Rain that gets under a robot's lid can run into the slot through which the lid's lever moves. Design a guard for the slot's edge on the ASA deck. The slot is 54 mm wide and 84 mm long with 5 mm corners, and must stay fully open. Its centre is the datum. A hollow sponge seal under the lid, 12 mm wide and 10 mm high when free, frames the same opening. With the lid shut, the face that carries this seal lies 12 mm above the deck. Hinge plates stand on the deck from 40 mm either side of the datum. The seal presses with about 40 N per metre. Fifty a year.

The lid's seal is 10 mm high and the gap is 12 mm, so on the bare deck it would never touch. A frame 5 mm high brings the gap to 7 mm and squeezes the seal by 3 mm. It also stands as a dam against water on the deck.

The inside repeats the slot, 54 x 84 mm with 5 mm corners, so the lever loses no room. The frame is 12 mm wide, as wide as the seal. Outside it measures 78 x 108 mm, which leaves 1 mm to the hinge plates on each side.

The seal's push is only about 12 N round the whole frame, so strength doesn't matter. Acrylic sheet of 5 mm is flat and smooth enough for a seal, bonds to ASA, and is laser-cut in one pass without a tool.

CAD program (FreeCAD, mm):

```python
"""Slot coaming. With its seal in the lid, it keeps the rain from the slot of the lid's lever."""

import FreeCAD as App
import Part
from FreeCAD import Vector

LEVER_SLOT_W = 54
LEVER_SLOT_L = 84
COAMING_T = 5
SLOT_SEAL_W = 12
width = SLOT_SEAL_W
height = COAMING_T


def rounded_box(w, l, h, r):
    """Box centred on the Z axis, standing on XY, with rounded upright edges."""
    box = Part.makeBox(w, l, h, Vector(-w / 2, -l / 2, 0))
    upright = [e for e in box.Edges if e.BoundBox.ZLength > h / 2]
    return box.makeFillet(r, upright)


outer = rounded_box(LEVER_SLOT_W + 2 * width, LEVER_SLOT_L + 2 * width, height, 5 + width)
slot = rounded_box(LEVER_SLOT_W, LEVER_SLOT_L, height, 5)
frame = outer.cut(slot)

result = frame
Part.show(result)
```
